We need the bottom shell of a small servo, which covers the motor's end and holds the control board. Datum: centre of the joint above, x lengthwise, z up, in mm.
- It passes a 24.0×8.2 tray.
- Middle case: niche 3.8 wide, corners R1.1, ending at x 11.2, open at z 0.
- M1 screws at x ±10.65, y ±2.95 end at z -1.8.
- Motor: Ø7.95 at x -6.3, cap ending at z -7.2, terminals at -7.7; two Ø0.4 wires run from them to the board.
- Board: 11.4×6.7×0.8, x -1.65 to 9.75, underside at z -2.6; parts and wire loop below it reach z -4.6.
- Lead: its grommet needs a 4.2×1.6 slot, long across the body, at x 8.8 in a floor 0.5 thick.
It carries screw tension and a tug on the lead. Dry wing; 4,000 a year.

I follow the contents downwards in steps: 1.9 mm deep at the end beyond the motor, 5.6 mm under the board, and a boss down to 8.5 mm round the motor's end. Metal stays only where something needs covering.

The shell is milled from 7075-T6. Bore, bay and windows come first, from the seam, while the block still backs the thin walls; the boss follows.

The 8.0 mm bore equals the case's thickness, so 3.1 mm windows open both faces. The bay leaves 0.5 mm side walls. Below the board it narrows to 6.1 mm, which gives a ledge with 0.3 mm of support on each side. A well and channel lead the motor's wires up to the board.

The screws get 1.8 mm of M1 thread. Beside the motor they stop 0.1 mm short of the outer face. A tongue 0.6 mm high enters the niche with 0.03 mm of play a side.

CAD program (build123d, mm):

```python
"""Lower case. Z = 0 lies 6.5 mm above the joint, which is at SEAM_Z: take 6.5 from the brief's heights. X and Y are the brief's."""

from collections import namedtuple
from math import radians, tan
from build123d import *

LENGTH, THICK, CORNER = 23.5, 8.0, 0.8
SEAM_Z, STEP_Z, BOTTOM_Z, BOSS_Z = -6.5, -8.4, -12.1, -15.0
BOSS_X, BOSS_LENGTH, BOSS_R = -5.9, 10.3, 4.3
WINDOW_W = 3.1
WINDOW_END_Z = -14.0
EDGE_BREAK = 0.1
LEAD_IN = 0.3
LEAD_ANGLE = 30
FLARE = LEAD_IN * tan(radians(LEAD_ANGLE))
SCREW_X = 10.65
SCREW_Y = 2.95
SCREWS = [(sx * SCREW_X, sy * SCREW_Y) for sx in (1, -1) for sy in (1, -1)]
Screw = namedtuple("Screw", "d pitch length head_d head_h")
CASE_SCREW = Screw(1.0, 0.25, 10.0, 1.5, 0.8)
TAP_DEPTH = 2.5
MODULE = 0.3
SHIFT = 0.3
Gear = namedtuple("Gear", "teeth shift outside backlash")  # the quick stages get the most backlash, since little of it reaches the output
MOTOR_PINION, FIRST_WHEEL = Gear(8, SHIFT, 3.1, 0.02), Gear(15, -SHIFT, 4.9, 0.04)
PINION = Gear(9, SHIFT, 3.4, 0.01)
WHEEL = Gear(21, -SHIFT, 6.7, 0.005)
LAST_PINION, OUTPUT_WHEEL = Gear(10, SHIFT, 3.7, 0.01), WHEEL
PLAY = 0.03


def pitch_d(gear):
    return MODULE * gear.teeth


def centres(pinion, wheel):
    return (pitch_d(pinion) + pitch_d(wheel)) / 2


OUTPUT_X = 6.3
LONG_PIN_X = OUTPUT_X - centres(LAST_PINION, OUTPUT_WHEEL)
SHORT_PIN_X = LONG_PIN_X - centres(PINION, WHEEL)
MOTOR_X = SHORT_PIN_X - centres(MOTOR_PINION, FIRST_WHEEL)
MOTOR_BORE_D = 8.0
WELL_D = 6.0
WELL_Z = -14.6
WIRE_WAY_X = -1.3
FLARED_W = 6.0  # the lead-ins of the motor bores stop short of the thin edges of the windows
BAY_X0 = -1.8
BAY_X1 = 9.9
BAY_W = 7.0
BAY_R = 1.6
FLOOR_Z = -11.6
NICHE_X, NICHE_W, SMALL_R, TONGUE_X, TONGUE_H = 11.2, 3.8, 1.1, 10.4, 0.6
BOARD_Z = -9.1
LEDGE = 0.45
LEAD_X = 8.8
LEAD_HOLE_W = 1.6
LEAD_HOLE_LENGTH = 4.2
HANGING = (Align.CENTER, Align.CENTER, Align.MAX)


def level(z):
    return Plane.XY.offset(z)


def span(x0, x1, width, radius):
    """A rounded rectangle on the centre line, from x0 to x1."""
    with BuildSketch() as outline:
        with Locations(((x0 + x1) / 2, 0)):
            RectangleRounded(x1 - x0, width, radius)
    return outline.sketch


def mouth(outline, z, way, flare=FLARE):
    """The lead-in of a hole with this outline, which opens at height z and runs up (1) or down (-1) from there."""
    with BuildPart() as funnel:
        with BuildSketch(level(z)):
            add(outline)
            offset(amount=flare)
        with BuildSketch(level(z + way * LEAD_IN)):
            add(outline)
        loft()
    return funnel.part


def disc(x, d):
    with BuildSketch() as outline:
        with Locations((x, 0)):
            Circle(d / 2)
    return outline.sketch


def motor_mouth(way):
    with BuildPart() as funnel:
        add(mouth(disc(MOTOR_X, MOTOR_BORE_D), SEAM_Z, way))
        with Locations((0, 0, SEAM_Z)):
            Box(LENGTH, FLARED_W, THICK, mode=Mode.INTERSECT)
    return funnel.part


def spigot(outline, z, height):
    """An upstand on the face at height z, with its lead-in."""
    with BuildPart() as upstand:
        with BuildSketch(level(z)):
            add(outline)
        extrude(amount=height - LEAD_IN)
        extrude(upstand.faces().sort_by(Axis.Z)[-1], amount=LEAD_IN, taper=LEAD_ANGLE)
    return upstand.part


with BuildPart() as case:
    with BuildSketch(level(SEAM_Z)):
        RectangleRounded(LENGTH, THICK, CORNER)
    extrude(amount=BOTTOM_Z - SEAM_Z)
    chamfer(case.edges().filter_by(Plane.XY), EDGE_BREAK)
    with Locations((BOSS_X, 0, STEP_Z)):
        Box(LENGTH, THICK, -BOSS_Z, align=(Align.MAX, Align.CENTER, Align.MAX), mode=Mode.SUBTRACT)
    with BuildSketch(level(STEP_Z)):
        with Locations((BOSS_X, 0)):
            SlotOverall(BOSS_LENGTH, 2 * BOSS_R)
        Rectangle(LENGTH, THICK, mode=Mode.INTERSECT)
    extrude(amount=BOSS_Z - STEP_Z)
    chamfer(case.faces().sort_by(Axis.Z)[0].edges(), EDGE_BREAK)
    # The tongue enters the middle case's niche
    add(spigot(span(OUTPUT_X, NICHE_X - PLAY, NICHE_W - 2 * PLAY, SMALL_R - PLAY), SEAM_Z, TONGUE_H))
    with Locations((TONGUE_X, 0, SEAM_Z)):
        Box(LENGTH, THICK, TONGUE_H, align=(Align.MAX, Align.CENTER, Align.MIN), mode=Mode.SUBTRACT)
    # Motor bore and its windows
    with BuildSketch(level(SEAM_Z)):
        with Locations((MOTOR_X, 0)):
            Circle(MOTOR_BORE_D / 2)
            Rectangle(WINDOW_W, 2 * THICK)
    extrude(amount=WINDOW_END_Z - SEAM_Z, mode=Mode.SUBTRACT)
    add(motor_mouth(-1), mode=Mode.SUBTRACT)
    # Well under the motor's lead outlets, and the way for its leads
    with BuildSketch(level(SEAM_Z)):
        with Locations((MOTOR_X, 0)):
            Circle(WELL_D / 2)
        with Locations(((MOTOR_X + WIRE_WAY_X) / 2, 0)):
            SlotOverall(WIRE_WAY_X - MOTOR_X, WINDOW_W)
    extrude(amount=WELL_Z - SEAM_Z, mode=Mode.SUBTRACT)
    # Bay for the board, with a ledge along each side
    with BuildSketch(level(SEAM_Z)):
        add(span(BAY_X0, BAY_X1, BAY_W, BAY_R))
    extrude(amount=BOARD_Z - SEAM_Z, mode=Mode.SUBTRACT)
    add(mouth(span(BAY_X0, BAY_X1, BAY_W, BAY_R), SEAM_Z, -1), mode=Mode.SUBTRACT)
    with BuildSketch(level(SEAM_Z)):
        add(span(BAY_X0, BAY_X1, BAY_W - 2 * LEDGE, BAY_R))
        add(span(MOTOR_X, OUTPUT_X, WINDOW_W, SMALL_R))
    extrude(amount=FLOOR_Z - SEAM_Z, mode=Mode.SUBTRACT)
    with BuildSketch(level(FLOOR_Z)):
        with Locations((LEAD_X, 0)):
            SlotOverall(LEAD_HOLE_LENGTH, LEAD_HOLE_W, rotation=90)
    extrude(amount=BOTTOM_Z - FLOOR_Z, mode=Mode.SUBTRACT)
    # Threads of the case screws; the two beside the motor run out through the step
    with Locations(*[(x, y, SEAM_Z) for x, y in SCREWS]):
        Cylinder(CASE_SCREW.d / 2, TAP_DEPTH, align=HANGING, mode=Mode.SUBTRACT)

result = case.part
```
